- Carries one end of a refrigerator door and stops it at 110°. It is used at the foot of one door and, upside down, at the head of another.
- Datum: the pivot axis and the bearing face under the door.
- Frame: a flat face 42 mm behind the axis. M5 threads in pairs, 28 mm apart, centred 7 and 157 mm from the axis toward the door's middle, 22.5 mm beyond the bearing face.
- Pivot pin: 7 mm square end, 4.8 mm long, turned 10° against the way the door opens, drawn up by an M4 screw. It must not rotate.
- Stop pin on the door: 12 mm in diameter, 17 mm from the axis, directly behind it when shut; it moves toward the door's middle.
- At the head, a 25 mm square tube crosses 44 mm from the axis, from 9 mm beyond the bearing face.
- Room: 18 mm in front, 27 mm toward the side, 34 mm beyond the bearing face.
- Load: 70 N of door; 29 N·m at the stop.
- Washed daily. 2,400 a year.

The stop sets the strength: 29 N·m at 17 mm is 1.7 kN on the pin. In 5 mm plate the bearing pressure is 1,700 / (12 × 5) = 28 MPa. I use 304 stainless, laser cut and folded once into an angle.

The bracket is 204 mm long so that both screw pairs share the torque. Over 150 mm the couple is about 190 N. One pair alone, 28 mm apart, would see about 1 kN. The tail tapers to 25 mm deep.

A curved slot, 12.6 mm wide, guides the stop pin, and its end stops the door at 110°. At the shut end it runs on a few degrees, so the gasket and not the slot stops the door. A 7.2 mm square hole, turned 10°, holds the pivot pin.

The leg is 33 mm high. A 29 mm gap in it, cut through the bend, clears the square tube, so one piece serves both places.

The part in CadQuery (millimetres):

```python
"""Hinge bracket A. The stop pin runs in the curved slot and meets its end. The gap in the leg clears a bearer."""

import math
import cadquery as cq

CLEAR_M5 = 5.5
BEARER_X = (-842.5, 78, 842.5)
BEARER = (25, 2.3)
BACKING_PITCH = 28
DOOR_W = 595
DOOR_T = 50
DOOR_PITCH = 605
SEAL = 10
PIVOT_IN, PIVOT_Y, DOOR_SWINGS = 16, 18, (110, 94, 110)  # the middle door stops short of the right one's sweep
TUBE = 22
STOP_D = 12
SQUARE = 7
PRELOAD = 10
BRACKET_X, BRACKET_SEATS, BRACKET_T, BRACKET_LEG, BRACKET_SCREW = (-180, -40, 24), (-7, -157), 5, 33, 22.5  # long, to spread the stop's torque
DOOR_Y, PIVOT_X, STOP_R = -DOOR_T - SEAL, DOOR_W / 2 - PIVOT_IN, (TUBE + STOP_D) / 2
SIDES = (-1, 1)


def polar(r, angle):
    a = math.radians(angle)
    return r * math.cos(a), r * math.sin(a)


swing = DOOR_SWINGS[0]

face, front, (tail, knee, end), gap = -DOOR_Y - PIVOT_Y, 0.5 - PIVOT_Y, BRACKET_X, BEARER_X[-1] - DOOR_PITCH - PIVOT_X
middle = (tail + end) / 2

# folded sheet: plate and leg, bent at inner radius BRACKET_T
bracket = (
    cq.Workplane("YZ", origin=(tail, 0, 0))
    .polyline([
        (face, -BRACKET_LEG),
        (face, 0),
        (front, 0),
        (front, -BRACKET_T),
        (face - BRACKET_T, -BRACKET_T),
        (face - BRACKET_T, -BRACKET_LEG),
    ])
    .close()
    .extrude(end - tail)
    .edges(cq.selectors.NearestToPointSelector((middle, face, 0)))
    .fillet(2 * BRACKET_T)
    .edges(cq.selectors.NearestToPointSelector((middle, face - BRACKET_T, -BRACKET_T)))
    .fillet(BRACKET_T)
)

# slanted front edge of the plate
corner = (
    cq.Workplane("XY")
    .polyline([(tail, front), (knee, front), (tail, face - 25)])
    .close()
    .extrude(-BRACKET_T)
)
bracket = bracket.cut(corner).edges("|Z").edges("<Y").fillet(6)

# gap for the bearer
bearer_gap = cq.Workplane("XY", origin=(gap, face, 0)).box(
    BEARER[0] + 4, 2 * BRACKET_T + 1, BRACKET_LEG, centered=(True, False, False)
).translate((0, -2 * BRACKET_T - 1, -BRACKET_LEG))
bracket = bracket.cut(bearer_gap)

# square for the pivot
square = (
    cq.Workplane("XY")
    .transformed(rotate=(0, 0, -PRELOAD))
    .rect(SQUARE + 0.2, SQUARE + 0.2)
    .extrude(-BRACKET_T)
)

# curved slot for the stop pin
slot_in, slot_out = STOP_R - (STOP_D + 0.6) / 2, STOP_R + (STOP_D + 0.6) / 2
a0, a1 = 85, 85 + swing + 4
slot = (
    cq.Workplane("XY")
    .moveTo(*polar(slot_out, a0))
    .threePointArc(polar(slot_out, (a0 + a1) / 2), polar(slot_out, a1))
    .tangentArcPoint(polar(slot_in, a1), relative=False)
    .threePointArc(polar(slot_in, (a0 + a1) / 2), polar(slot_in, a0))
    .tangentArcPoint(polar(slot_out, a0), relative=False)
    .close()
    .extrude(-BRACKET_T)
)
bracket = bracket.cut(square).cut(slot)

# screw holes in the leg
screws = (
    cq.Workplane("XZ", origin=(0, face, 0))
    .pushPoints([(x + s * BACKING_PITCH / 2, -BRACKET_SCREW) for x in BRACKET_SEATS for s in SIDES])
    .circle(CLEAR_M5 / 2)
    .extrude(8)
)

result = bracket.cut(screws)
```
